A robot's upright side plates meet its deck at a right angle, and this part joins them. Both are 3 mm acrylic. Datum: the line where the plate's inboard face meets the deck's underside.

- Two M3 × 6 screws come through the plate, 5.5 and 16 mm below the deck. One comes down through the deck, 6 mm from the plate. All three are on one centre line.
- Their heads are 7.5 mm across and the acrylic's holes 4.4 mm, except for some wider ones in the deck. The part should locate itself in the 4.4 mm holes.
- No spanner or loose nut can be got behind it.
- A motor's solder tabs are 7 mm to one side of the centre line.
- The joint sees up to 15 N trying to part the deck from the plate.
- Pupils take it apart and rebuild it at least ten times.
- Dry indoor use. Eight per robot, 16,000 a year.

With no room for nuts and ten rebuilds to survive, the threads belong in the part itself, and in steel. At 16,000 a year a progressive die can blank, draw, tap and bend it from DC01 strip, with zinc plating against rust.

The strip is 1.21 mm, too thin for a good M3 thread, so each hole is drawn into a collar 0.8 mm high. That makes 2 mm of thread, or four pitches. The collars point to the outside of the bend, where their 4.2 mm diameter plugs into the acrylic's 4.4 mm holes and locates the joint under the screw heads.

The part is 9 mm wide, which keeps it 2.5 mm from the solder tabs. The legs are 20.5 and 10.5 mm, leaving 4.5 mm beyond the last screw centres. At 15 N the flange bends at 15 × 4.1 / (9 × 1.21² / 6) = 28 MPa, far below yield. The free corners are rounded to R1.5 for small hands.

The part in OpenSCAD (millimetres):

```openscad
// Angle bracket. The leg lies on z = 0 against the leg plate, the flange on y = 0 against the deck.

$fn = 96;
eps = 0.01;

M3 = 3;
BRACKET_DROPS = [5.5, 16];  // side screws, from the deck's underside
BRACKET_REACH = 6;  // deck screw, from the leg plate
BRACKET_T = 1.21;  // strip thickness
BRACKET_W = 9;  // strip width
BRACKET_LEG = 20.5;
BRACKET_FLANGE = 10.5;
BRACKET_BEND_R = 0.7;
BRACKET_CORNER_R = 1.5;
COLLAR_H = 0.8;  // drawn collars, form-tapped M3, four pitches long with the strip; they stand in the acrylic's holes as pilots

t = BRACKET_T;

// Everything inside the bend, grown by r about the bend's centre
module bend(r) {
    offset(r = r)
        translate([BRACKET_BEND_R + t, BRACKET_BEND_R + t])
            square([BRACKET_LEG, BRACKET_FLANGE]);
}

module angle() {
    difference() {
        intersection() {
            square([BRACKET_LEG, BRACKET_FLANGE]);
            bend(BRACKET_BEND_R + t);
        }
        bend(BRACKET_BEND_R);
    }
}

// Strip outline with a rounded end at y = length, running on past y = 0
module strip(length) {
    offset(r = BRACKET_CORNER_R)
        offset(delta = -BRACKET_CORNER_R)
            translate([-BRACKET_W / 2, -BRACKET_W])
                square([BRACKET_W, length + BRACKET_W]);
}

module collars() {
    for (drop = BRACKET_DROPS)
        translate([0, drop, t]) rotate([180, 0, 0]) children();
    translate([0, t, BRACKET_REACH]) rotate([90, 0, 0]) children();
}

difference() {
    union() {
        intersection() {
            rotate([90, 0, 90])
                linear_extrude(height = BRACKET_W + 2 * eps, center = true)
                    angle();
            // leg's end corners
            translate([0, 0, -eps])
                linear_extrude(height = BRACKET_FLANGE + 2 * eps)
                    strip(BRACKET_LEG);
            // flange's end corners
            translate([0, BRACKET_LEG + eps, 0])
                rotate([90, 0, 0])
                    linear_extrude(height = BRACKET_LEG + 2 * eps)
                        strip(BRACKET_FLANGE);
        }
        collars() cylinder(r = (M3 + t) / 2, h = t + COLLAR_H);
    }
    collars()
        translate([0, 0, -eps])
            cylinder(r = M3 / 2, h = t + COLLAR_H + 2 * eps);
}
```
